A sprung steel band holds a microphone by its painted sleeve. This part lies between the two.

- Band: bore Ø47, 41 mm high, split on one side. Measured from the point opposite the split, metal reaches 163° each way.
- Sleeve: Ø44, smooth paint that must not be scratched.
- Eight rivet tails stand 0.4 mm out of the band's bore. They are Ø3.4, at 45° and 135° each way, 12.5 mm above and below mid-height.
- The band squeezes with at least 45 N. The microphone weighs 3.9 N and may hang upside down.
- The band opens and closes every time the microphone is taken out.
- 20,000 a year.

Between band and sleeve there is 1.5 mm of room, and the paint must never meet steel. A soft foam strip 2 mm thick fills it with 0.5 mm of squeeze. Over the rivet tails only 1.1 mm remains, and the foam gives way there without letting the tails through.

Friction has an easy task: 3.9 N against 45 N of grip needs a coefficient of 0.09.

The strip is 40 mm high, so 0.5 mm of band shows at each edge. It covers 160° each way and stops 3° before the band's ends, clear of the split. Laid flat it is about 126 mm long, a plain rectangle that a steel-rule die cuts with little waste. In one unbroken piece it is glued in once and covers all eight tails.

The model, in CadQuery:

```python
"""Liner."""

from math import cos, radians, sin
import cadquery as cq

BAND_BORE = 47
LINER_T, LINER_H, LINER_ARC = 2, 40, 160


def polar(r, angle):
    return (r * cos(radians(angle)), r * sin(radians(angle)))


r_out = BAND_BORE / 2
r_in = r_out - LINER_T

result = (
    cq.Workplane("XY")
    .moveTo(*polar(r_out, -LINER_ARC))
    .threePointArc((r_out, 0), polar(r_out, LINER_ARC))
    .lineTo(*polar(r_in, LINER_ARC))
    .threePointArc((r_in, 0), polar(r_in, -LINER_ARC))
    .close()
    .extrude(LINER_H / 2, both=True)
)
```
